Two of these join plastic tubes to each valve for hot acids, so 10,000 are needed a year. The tube, 19.05 mm outside and 15.9 mm inside, is flared over a port's nose and must be pinched there hard enough to hold 0.5 MPa, and 1 MPa in proof; it is tightened by hand or with a tool. Along the port, from the valve's centre, the housing ends at 30 mm, a 1-20 UNEF outside thread (25.4 mm) runs from 31 to 51 mm, and the nose, which tapers from 20.8 mm across to 20.4 mm, ends at 66.5 mm with a 1.4 mm bevel at 45°; the port's axis is 31 mm above the mounting panel.

PFA stands the same acids as the tube, should the joint weep. The nut is injection moulded on a core that unscrews, which forms the thread in the same shot.

The thread is 19 mm long. Beyond it the bore is 24 mm, which leaves 1.6 mm round the nose for the tube's 1.575 mm wall. It ends in a 45° cone, parallel to the nose's bevel, so the flare is pinched over a face and not on an edge. With the nut's open end 33.5 mm from the valve's centre, the two cones are 1.3 mm apart, to suit a wall that thins as it is flared. The tube leaves by a 19.4 mm hole.

Outside, 16 ribs on a 37 mm circle give grip and run along the mould's pull. The widest part, a 39.5 mm flange at the open end, clears the panel by 11 mm.

The model, in FreeCAD:

```python
"""Union nut. Z runs along the port's axis, away from the valve, from 0 at the nut's open end."""

from math import radians, sin, tan

import FreeCAD as App
import Part
from FreeCAD import Vector

DRAFT = 0.7
WALL = 3
EDGE = 0.8
PLAY = 0.3
PORT_THREAD = 25.4
NUT_L = 37
NUT_D = 33.5
NUT_TIP_D = 32
TUBE_HOLE = 19.4
NUT_FLANGE_D, NUT_FLANGE_H, NUT_BAND_H = 39.5, 2.5, 4
GRIP_D, GRIP_L, GRIP_W, GRIPS = 37, 21, 3, 16
NUT_THREAD_L, FLARE_ROOM, NUT_END = 19, 24, 3
SLOPE = tan(radians(DRAFT))


def outline(points, radii):
    """A closed wire through points, each rounded by its radius (0 for a sharp corner)."""
    corners = []
    for i, (point, radius) in enumerate(zip(points, radii)):
        if not radius:
            corners.append([point])
            continue
        back = (points[i - 1] - point).normalize()
        ahead = (points[(i + 1) % len(points)] - point).normalize()
        half = back.getAngle(ahead) / 2
        reach = radius / tan(half)
        middle = (back + ahead).normalize() * (radius / sin(half) - radius)
        corners.append([point + back * reach, point + middle, point + ahead * reach])
    edges = []
    for i, corner in enumerate(corners):
        edges.append(Part.LineSegment(corners[i - 1][-1], corner[0]).toShape())
        if len(corner) == 3:
            edges.append(Part.Arc(*corner).toShape())
    return Part.Wire(edges)


def profile(*corners):
    """A face in the XZ plane through corners (x, z), or (x, z, radius) where one is rounded."""
    points = [Vector(c[0], 0, c[1]) for c in corners]
    radii = [c[2] if len(c) == 3 else 0 for c in corners]
    return Part.Face(outline(points, radii))


def drafted(outer_d, root, tip, rounded=0):
    """The section of a pin that thins from root to tip by the draft."""
    lean = SLOPE * abs(tip - root)
    return profile((0, root), (outer_d / 2, root), (outer_d / 2 - lean, tip, rounded), (0, tip))


def revolve(face):
    """A face turned fully around the Z axis."""
    return face.revolve(Vector(0, 0, 0), Vector(0, 0, 1), 360)


def grip_section(z):
    """The outline of the grip on +x at height z, with draft on its sides."""
    lean = SLOPE * z
    x1, x2 = GRIP_D / 2 - WALL + lean, GRIP_D / 2 - lean
    y = GRIP_W / 2 - lean
    points = [Vector(x1, -y, z), Vector(x2, -y, z), Vector(x2, y, z), Vector(x1, y, z)]
    return outline(points, [EDGE - lean] * 4)


shoulder = NUT_L - NUT_END
nut = revolve(drafted(NUT_FLANGE_D, 0, NUT_FLANGE_H, EDGE))
band = revolve(drafted(GRIP_D + PLAY, 0, NUT_BAND_H))
body = revolve(drafted(NUT_D, 0, GRIP_L + EDGE, EDGE))
end = revolve(drafted(NUT_TIP_D, GRIP_L, NUT_L, 1.5))

grip = Part.makeLoft([grip_section(0), grip_section(GRIP_L)], True, True)
grips = [grip.rotated(Vector(0, 0, 0), Vector(0, 0, 1), i * 360 / GRIPS) for i in range(GRIPS)]
nut = nut.multiFuse([band, body, end] + grips).removeSplitter()

room = FLARE_ROOM / 2 - SLOPE * (shoulder - NUT_THREAD_L)
cone = room - TUBE_HOLE / 2  # at 45 degrees, parallel to the nose's
bore = revolve(profile((0, 0), (PORT_THREAD / 2 + 0.5, 0), (PORT_THREAD / 2, 0.5), (PORT_THREAD / 2, NUT_THREAD_L),
                       (FLARE_ROOM / 2, NUT_THREAD_L), (room, shoulder - cone, 1), (TUBE_HOLE / 2, shoulder, EDGE),
                       (TUBE_HOLE / 2, NUT_L - 1), (TUBE_HOLE / 2 + 0.5, NUT_L), (0, NUT_L)))

result = nut.cut(bore).removeSplitter()
Part.show(result)
```
